A micro servo's upper housing closes the gear room, carries the output bearing and bolts the servo down. Datum: centre of the base, z up.

- Middle case: 23.8 x 12, rim at z 16.4, lips 0.4 thick, 0.6 high.
- Mounting plate: top at z 16.4, M2 screws at x ±14.2.
- Ball bearing: 8 x 2, x -5.85, z 23.5 to 25.5, up to 124 N sideways; 0.15 end play above it.
- Output spline: 4.9 diameter; horns sit above z 27.
- Gear pin: 1.2 diameter, x 0, top at z 25.25.
- Output wheel: 9.6 diameter, to z 21.8. On the pin: a 9.3 wheel to z 18.45 and a 3.2 pinion to z 22.
- Output's stop lug: 2.4 wide, 4.95 reach, z 21.8 to 23.3. Halt it 95 degrees each side of -x, against 0.59 N m.
- Case screws: 1.2 thread, x ±10.65, y ±4.75, tips at z 20.7.

Posted in a bag; 100,000 a year.

The cover needs accurate seats, ears and stops in one piece, at a volume that pays for a mould. PA6-GF30 is injection moulded, parted under the ears, with all cavities open downwards.

A tower with two round lobes covers the bearing and the gear pin. The large lobe is 11.86 mm across round the lug's 10.1 mm track, which leaves about 0.9 mm of wall.

The bearing slips into an 8.02 mm seat. Its shoulder has a 7 mm bore, so it touches the outer ring only. The pin's blind hole is 1.22 mm, and the spline passes a 5.1 mm hole.

The ears are 1.8 mm thick, with 2.2 mm holes slotted to the tips and an R 0.3 mm blend at the root against knocks. The screws form their own threads in 1 mm pilots.

The stops are the end faces of the lug's track. At full torque they see 137 N on about 1.1 mm², or 125 MPa. That is the plastic's limit, acceptable only as a rare event.

CAD program (CadQuery, mm):

```python
"""Top cover."""

import math
import cadquery as cq

CASE_L = 23.8
CASE_W = 12
CASE_H = 26.4
CASE_CORNER = 0.6
CASE_EDGE = 0.35
SMALL_EDGE = 0.2
UPPER_SEAM = 16.4
SHOULDER = 22.3
DRAFT = 0.5
WALL = 0.9
LEAD_IN = 0.3
INSIDE_ROUND = 0.25
ROOM_CORNER = 0.5
LIP_T = 0.4  # lips on the middle case's rim
LIP_H = 0.6
LIP_PLAY = 0.1  # the gear pin and the bearing locate the top cover
LIP_DRAFT = 2
LIP_INSET = 3  # from the corners
EAR_SPAN = 33
EAR_T = 1.8
EAR_HOLE = 2.2
EAR_PITCH = 28.4
EAR_SLOT = 1.3
EAR_BLEND = 0.3
EAR_POCKET_L = 3.4
EAR_POCKET_W = 2.7
EAR_POCKET_PITCH = 7.7
EAR_POCKET_DEPTH = 0.8
LARGE_LOBE = 11.86
SMALL_LOBE = 7.6
LOBE_BLEND = 0.5
TOWER_STEP = 25.3
STEP_IN = 0.55
SPLINE_HOLE = 5.1
SCREW_INSET = 1.25
SCREW_HOLE = 1.3
SCREW_PILOT = 1
PILOT_END = 21.3
BOSS = 2.7  # corner bosses, from the outer faces
SCREW_X = CASE_L / 2 - SCREW_INSET
SCREW_Y = CASE_W / 2 - SCREW_INSET
MODULE = 0.3  # of the gears; it sets the distance from the pin to the output
WHEEL_TEETH = 31
PINION_TEETH = 8
OUTPUT_X = -MODULE * (WHEEL_TEETH + PINION_TEETH) / 2
STOP_ANGLE = 95
BOTTOM_FACE = 0.5
CENTRE_FACE = 1.2
TOP_FACE = 1.2
OUTPUT_FACE = 3
WHEEL_GAP = 0.35  # between wheels that overlap
END_PLAY = 0.15  # above the bearing; twice as much above the lug
RUNNING_PLAY = 0.02  # on the diameter
BREAK = 0.1  # small clearance, as above the lips and the bearing's inner ring
BOTTOM_Z = 14.85
CENTRE_Z = BOTTOM_Z + BOTTOM_FACE + WHEEL_GAP
TOP_Z = CENTRE_Z + CENTRE_FACE + WHEEL_GAP
OUTPUT_Z = TOP_Z + TOP_FACE + WHEEL_GAP
CAM_Z = OUTPUT_Z + OUTPUT_FACE
GEAR_CEILING = CAM_Z + WHEEL_GAP
GEAR_ROOM_D = 10.1
PIN_D = 1.2
PIN_L = 12
PIN_BORE = PIN_D + RUNNING_PLAY
PIN_SEAT_L = 1.5
PIN_Z = BOTTOM_Z - BREAK - PIN_SEAT_L
PIN_BOSS_D = 2.7
PIN_CORE_D = 4.9  # coring round the pin's upper boss
CAM_L = 1.5
LUG_W = 2.4
SHIM_T = 0.2
BEARING_D = 8
BEARING_W = 2
OUTER_RING_BORE = 7
BEARING_Z = CAM_Z + CAM_L + SHIM_T
SEAT_PLAY = 0.02  # the top cover lifts off the bearing


def level(z, x=0):
    return cq.Workplane("XY", origin=(x, 0, z))


def underside(z):
    """A workplane that faces down, for holes drilled from below."""
    return cq.Workplane(cq.Plane((0, 0, z), (1, 0, 0), (0, 0, -1)))


def polar(radius, angle):
    return radius * math.cos(math.radians(angle)), radius * math.sin(math.radians(angle))


def rounded_block(z, length, width, height, edge):
    """A drafted block with rounded corners and a rounded top edge."""
    outline = cq.Sketch().rect(length, width).vertices().fillet(CASE_CORNER)
    block = level(z).placeSketch(outline).extrude(height, taper=DRAFT)
    return block.faces(">Z").edges().fillet(edge)


def case_room():
    """The room inside the walls, between the screw bosses, with rounded corners."""
    half_l = CASE_L / 2 - WALL
    half_w = CASE_W / 2 - WALL
    boss_r = BOSS - SCREW_INSET
    reach = boss_r + ROOM_CORNER
    # Centres of the two roundings beside a boss, from its screw
    dx = half_l - ROOM_CORNER - SCREW_X
    dy = half_w - ROOM_CORNER - SCREW_Y
    side = (dx, -math.sqrt(reach**2 - dx**2))
    end = (-math.sqrt(reach**2 - dy**2), dy)
    ratio = boss_r / reach
    corner = [
        (half_l, SCREW_Y + side[1]),
        (SCREW_X + side[0] * ratio, SCREW_Y + side[1] * ratio),
        (SCREW_X + end[0] * ratio, SCREW_Y + end[1] * ratio),
        (SCREW_X + end[0], half_w),
    ]
    room = level(UPPER_SEAM).moveTo(corner[0][0], -corner[0][1])
    for sx, sy in ((1, 1), (-1, 1), (-1, -1), (1, -1)):
        points = [(sx * x, sy * y) for x, y in corner][:: sx * sy]
        room = room.lineTo(*points[0])
        for point in points[1:]:
            room = room.tangentArcPoint(point, relative=False)
    return room.close()


def lobes(z, inset):
    large_r = LARGE_LOBE / 2 - inset
    small_r = SMALL_LOBE / 2 - inset
    # Centre of the blend between the lobes
    large_reach = LARGE_LOBE / 2 + LOBE_BLEND
    small_reach = SMALL_LOBE / 2 + LOBE_BLEND
    x = (small_reach**2 + OUTPUT_X**2 - large_reach**2) / (2 * OUTPUT_X)
    y = math.sqrt(small_reach**2 - x**2)
    small_x, small_y = x * small_r / small_reach, y * small_r / small_reach
    large_x = OUTPUT_X + (x - OUTPUT_X) * large_r / large_reach
    large_y = y * large_r / large_reach
    return (
        level(z)
        .moveTo(small_x, -small_y)
        .threePointArc((small_r, 0), (small_x, small_y))
        .tangentArcPoint((large_x, large_y), relative=False)
        .threePointArc((OUTPUT_X - large_r, 0), (large_x, -large_y))
        .tangentArcPoint((small_x, -small_y), relative=False)
        .close()
    )


roof = SHOULDER - WALL
seat_top = BEARING_Z + BEARING_W + END_PLAY
track_top = CAM_Z + CAM_L + 2 * END_PLAY
tower_foot = SHOULDER - 2 * CASE_EDGE

ears = rounded_block(UPPER_SEAM, EAR_SPAN, CASE_W, EAR_T, SMALL_EDGE)

tower = lobes(tower_foot, 0).extrude(TOWER_STEP - tower_foot, taper=DRAFT).faces(">Z").edges().fillet(SMALL_EDGE)
tower = tower.union(
    lobes(TOWER_STEP, STEP_IN).extrude(CASE_H - TOWER_STEP, taper=DRAFT).faces(">Z").edges().fillet(SMALL_EDGE)
)

cover = rounded_block(UPPER_SEAM, CASE_L, CASE_W, SHOULDER - UPPER_SEAM, CASE_EDGE).union(ears).union(tower)

# Blends at the roots of the ears
root_x = CASE_L / 2 - EAR_T * math.tan(math.radians(DRAFT))
blend_x = root_x + EAR_BLEND - BREAK / 10
blend = (
    cq.Sketch()
    .push([(0, -EAR_BLEND / 2)])
    .rect(2 * (root_x + EAR_BLEND), EAR_BLEND)
    .reset()
    .push([(-blend_x, 0), (blend_x, 0)])
    .circle(EAR_BLEND, mode="s")
    .reset()
)
cover = cover.union(
    cq.Workplane("XZ", origin=(0, CASE_W / 2 - CASE_CORNER, UPPER_SEAM + EAR_T + EAR_BLEND))
    .placeSketch(blend)
    .extrude(CASE_W - 2 * CASE_CORNER)
)

# Mounting holes, open to the tips, and pockets under the ears
cover = cover.cut(level(UPPER_SEAM).rarray(EAR_PITCH, 1, 2, 1).circle(EAR_HOLE / 2).extrude(EAR_T))
cover = cover.cut(level(UPPER_SEAM).rarray(EAR_SPAN, 1, 2, 1).rect(EAR_SPAN - EAR_PITCH, EAR_SLOT).extrude(EAR_T))
pockets = (
    cq.Sketch()
    .rarray(CASE_L + EAR_POCKET_L + SMALL_EDGE, EAR_POCKET_PITCH, 2, 2)
    .rect(EAR_POCKET_L, EAR_POCKET_W)
    .reset()
    .vertices()
    .fillet(LEAD_IN)
    .reset()
)
cover = cover.cut(level(UPPER_SEAM).placeSketch(pockets).extrude(EAR_POCKET_DEPTH, taper=4 * DRAFT))

# Gear room, rebate and pilot holes
cover = cover.cut(case_room().extrude(roof - UPPER_SEAM, taper=DRAFT).faces(">Z").edges().fillet(INSIDE_ROUND))
# The rebate takes the lips of the moulding below
rebate_outer = WALL - LIP_T - LIP_PLAY
rebate_inset = LIP_INSET - 2 * LIP_PLAY
for inset_x, inset_y in ((rebate_inset, rebate_outer), (rebate_outer, rebate_inset)):
    cover = cover.cut(
        level(UPPER_SEAM)
        .rect(CASE_L - 2 * inset_x, CASE_W - 2 * inset_y)
        .extrude(LIP_H + BREAK, taper=LIP_DRAFT)
    )
cover = cover.cut(level(UPPER_SEAM, OUTPUT_X).circle(GEAR_ROOM_D / 2).extrude(GEAR_CEILING - UPPER_SEAM))
cover = cover.cut(level(UPPER_SEAM).circle(PIN_CORE_D / 2).extrude(GEAR_CEILING - UPPER_SEAM))
cover = (
    cover.copyWorkplane(underside(UPPER_SEAM))
    .rarray(2 * SCREW_X, 2 * SCREW_Y, 2, 2)
    .cskHole(SCREW_PILOT, SCREW_HOLE, 60, PILOT_END - UPPER_SEAM)
)

# The track of the cam's lug; its two end faces are the stops
apex = LUG_W / 2 / math.sin(math.radians(STOP_ANGLE))
stops = (
    level(GEAR_CEILING, OUTPUT_X + apex)
    .polyline([(0, 0), polar(GEAR_ROOM_D, STOP_ANGLE - 180), (GEAR_ROOM_D, 0), polar(GEAR_ROOM_D, 180 - STOP_ANGLE)])
    .close()
    .extrude(track_top - GEAR_CEILING)
)
track = level(GEAR_CEILING, OUTPUT_X).circle(GEAR_ROOM_D / 2).extrude(track_top - GEAR_CEILING).cut(stops)
cover = cover.cut(track)

# Bearing seat, whose shoulder touches the outer ring only
seat_r = (BEARING_D + SEAT_PLAY) / 2
seat = (
    cq.Workplane("XZ", origin=(OUTPUT_X, 0, 0))
    .polyline([
        (0, GEAR_CEILING),
        (seat_r + RUNNING_PLAY, GEAR_CEILING),
        (seat_r, track_top),
        (seat_r, seat_top),
        (OUTER_RING_BORE / 2, seat_top),
        (OUTER_RING_BORE / 2, seat_top + BREAK),
        (SPLINE_HOLE / 2, seat_top + BREAK),
        (SPLINE_HOLE / 2, CASE_H),
        (0, CASE_H),
    ])
    .close()
    .revolve(360, (0, 0, 0), (0, 1, 0))
)
cover = cover.cut(seat)
lead_in = cq.Solid.makeCone(
    seat_r + LEAD_IN / 2, seat_r - LEAD_IN / 2, 2 * LEAD_IN, cq.Vector(0, 0, 0), cq.Vector(0, 0, 1), 180
)
cover = cover.cut(
    cq.Workplane(obj=lead_in).rotate((0, 0, 0), (0, 0, 1), 90).translate((OUTPUT_X, 0, track_top))
)

# Upper seat of the gear pin, and the coring beside it
cover = (
    cover.copyWorkplane(underside(GEAR_CEILING))
    .pushPoints([(0, 0)])
    .cskHole(PIN_BORE, PIN_D + LEAD_IN, 60, PIN_Z + PIN_L + LEAD_IN - GEAR_CEILING)
)
core_x = -WALL / 2
core_y = math.sqrt((PIN_CORE_D / 2) ** 2 - core_x**2)
boss_y = math.sqrt((PIN_BOSS_D / 2) ** 2 - core_x**2)
cover = cover.cut(
    level(GEAR_CEILING)
    .moveTo(core_x, -core_y)
    .threePointArc((PIN_CORE_D / 2, 0), (core_x, core_y))
    .lineTo(core_x, boss_y)
    .threePointArc((PIN_BOSS_D / 2, 0), (core_x, -boss_y))
    .close()
    .extrude(TOWER_STEP - GEAR_CEILING, taper=DRAFT)
)

result = cover
```
